- One sheet of a servo motor's stator core, which guides flux that alternates at 200 Hz.
- 2,400,000 a year.
- Housing: bore 75.00 mm; the core is to be a shrink fit.
- Rotor: 44.4 mm across, with 0.5 mm of air around it.
- Winding: twelve coils, one on each tooth, 44 turns of wire 0.68 mm over the enamel. A 0.25 mm liner lines each slot, and the winding needle needs a 2 mm lane.
- Datum for angles: a tooth's axis at 0°, the top at 90°. A 4 mm pin enters 1.5 mm from the rim at 90° and takes 190 N.
- End insulators: three 1.6 mm pegs at 35 mm radius, at 30°, 150° and 270°.
- The sheets must hold together as a pack before winding.

At 200 Hz eddy currents set the thickness. I take coated M400-50A at 0.5 mm. A 0.35 mm sheet loses less but needs 43% more strokes, and at millions a year that counts.

The rim is 75.09 mm for the shrink fit and the bore 45.4 mm. Teeth are 6 mm wide. Each sends half its flux either way, so 3 mm of yoke would match it, and behind the slots there is at least 3.8 mm. A 2.4 mm slot mouth lets the needle in. The turns fill 44 × 0.68² = 20.3 mm² on each side of a slot.

Whatever interrupts the yoke lies behind a tooth, where there is most steel: the 4.1 mm notch for the pin, three 2 mm holes that pilot the strip and later take the pegs, and six half-sheared pegs. Those stand 0.25 mm high, are 0.02 mm larger than their pits, and lock the pack in the die.

CAD program (FreeCAD, mm):

```python
"""Stator lamination. 0.5 mm electrical steel; its coat insulates it from the next sheet."""

import math
import FreeCAD as App
import Part
from FreeCAD import Vector

LAMINATION_T = 0.5
STATOR_D, STATOR_BORE, SHRINK_FIT, SLOTS = 75, 45.4, 0.09, 12
NOTCH_W = 4.1
NOTCH_DEPTH = 1.8
INTERLOCK_D, INTERLOCK_H, INTERLOCK_FIT = 2, 0.25, 0.02  # half-sheared pegs, by which the die stacks each pack
TOOTH_W, SLOT_MOUTH, SLOT_R = 6, 2.4, (23.7, 24.8, 32.6)  # tooth tip, neck and root
PIN_R, PIN_D, PINS = 35, 2, 3  # pilot holes, which take the insulators' pegs


def polar(r, degrees):
    return r * math.cos(math.radians(degrees)), r * math.sin(math.radians(degrees))


def around(r, count, start=0):
    return [polar(r, start + k * 360 / count) for k in range(count)]


def spun(corners, degrees):
    c, s = polar(1, degrees)
    return [(x * c - y * s, x * s + y * c) for x, y in corners]


def outline(corners):
    """A face through corners (x, y)."""
    points = [Vector(x, y, 0) for x, y in corners]
    return Part.Face(Part.makePolygon(points + points[:1]))


def pins(spots, d, z0, z1):
    """Pins of diameter d from z0 to z1."""
    return [Part.makeCylinder(d / 2, z1 - z0, Vector(x, y, z0)) for x, y in spots]


def slot_corners(mouth=STATOR_BORE / 2 - 1):
    """One slot, on the x axis, from its mouth round the tooth tip, flank and root and back."""
    half = 180 / SLOTS
    tooth = spun([(SLOT_R[1], -TOOTH_W / 2), (SLOT_R[2], -TOOTH_W / 2)], half)
    side = [(mouth, SLOT_MOUTH / 2), (SLOT_R[0], SLOT_MOUTH / 2), *tooth]
    return side + [(SLOT_R[2] / math.cos(math.radians(half)), 0)] + [(x, -y) for x, y in reversed(side)]


SLOT_ANGLES = [(k + 0.5) * 360 / SLOTS for k in range(SLOTS)]
STACKING_PINS = around(PIN_R, PINS, 270)
STATOR_INTERLOCKS = around(PIN_R, 6)

# The seams of the rim and the bore lie in the notch and in a slot, which cut them away
rim = Part.makeCylinder((STATOR_D + SHRINK_FIT) / 2, LAMINATION_T)
rim = rim.rotated(Vector(0, 0, 0), Vector(0, 0, 1), 90)
bore = Part.makeCylinder(STATOR_BORE / 2, LAMINATION_T)
bore = bore.rotated(Vector(0, 0, 0), Vector(0, 0, 1), SLOT_ANGLES[0])

slots = [outline(spun(slot_corners(), angle)).extrude(Vector(0, 0, LAMINATION_T)) for angle in SLOT_ANGLES]
notch = Part.makeBox(NOTCH_W, 2 * NOTCH_DEPTH, LAMINATION_T, Vector(-NOTCH_W / 2, STATOR_D / 2 - NOTCH_DEPTH, 0))

lamination = rim.cut(bore)
lamination = lamination.cut(slots)
lamination = lamination.cut(pins(STACKING_PINS, PIN_D, 0, LAMINATION_T) + [notch])

# Interlocks
lamination = lamination.fuse(
    pins(STATOR_INTERLOCKS, INTERLOCK_D + INTERLOCK_FIT, LAMINATION_T, LAMINATION_T + INTERLOCK_H)
)
lamination = lamination.cut(pins(STATOR_INTERLOCKS, INTERLOCK_D, 0, INTERLOCK_H))

result = lamination
Part.show(result)
```
